- Keeps motor leads and a cable loom off a spinning steel brake star in a robot joint. The wires are tied to it.
- It hangs under a metal plate, on two M2 screws 9 mm apart. Datum: the plate's underside.
- The wires run downward on a plane 6.5 mm outside the screws' line, in a band 16 mm wide.
- The star turns 12 to 13 mm below the datum. Its tips come within 3 mm of the wires' plane in the smaller of the two joints that use the part.
- In that joint an encoder disc, at 3.9 to 4.5 mm below the datum, reaches to 11 mm inside the wires' plane.
- The housing floor is at least 20 mm below the datum.
- A 2.5 mm cable tie must grip the wires.
- Flame-retardant, insulating. 9,000 a year.

An L section does the whole job: a foot under the plate and a wall between wires and star. Extruded PC-ABS angle, sawn to 24 mm and drilled, gives that with no mould. The V0 grade insulates and resists flame.

The wall is 16 mm high, so it reaches 3 mm below the star and stops at least 4 mm above the housing floor. At 1.5 mm thick it leaves 1.5 mm to the star's tips in the smaller joint. The foot is 10 mm long and ends 1 mm short of the encoder disc.

Two Ø2.4 holes take the screws. Two Ø3 holes, 18 mm apart and 6.5 mm below the plate, let a tie pass round the 16 mm band of wires. The 24 mm width leaves 1.5 mm of plastic outside each of them.

The part in build123d (millimetres):

```python
"""Wire guard, drawn upside down: z = 0 is the plate's underside, and z points down from it. x = 0 is the wires' plane."""

from build123d import *

GUARD, GUARD_SCREWS, GUARD_SCREW_AT = (10, 16, 24, 1.5), 9, 6.5
TIE_AT = 6.5
TIE_SPAN = 18
TIE_HOLE = 3
CLEARANCE = {2: 2.4, 3: 3.4, 4: 4.5, 5: 5.5, 6: 6.6, 8: 8.5}


def bore(places, diameter, low, high):
    """Holes along z of each place, from low to high."""
    with Locations(*[place * Pos(0, 0, (low + high) / 2) for place in places]):
        Cylinder(diameter / 2, abs(high - low), mode=Mode.SUBTRACT)


def pair(place, apart):
    return [place * Pos(0, side * apart / 2, 0) for side in (1, -1)]


def guard_screws(z=0):
    return pair(Pos(GUARD_SCREW_AT, 0, z), GUARD_SCREWS)


def tie_holes():
    return pair(Pos(0, 0, TIE_AT) * Rot(0, -90, 0), TIE_SPAN)


foot, high, wide, wall = GUARD
with BuildPart() as piece:
    with BuildSketch(Plane.XZ):
        Polygon((0, 0), (foot, 0), (foot, wall), (wall, wall), (wall, high), (0, high), align=None)
    extrude(amount=wide / 2, both=True)
    bore(guard_screws(), CLEARANCE[2], 0, wall)
    bore(tie_holes(), TIE_HOLE, -wall, 0)

result = piece.part
```
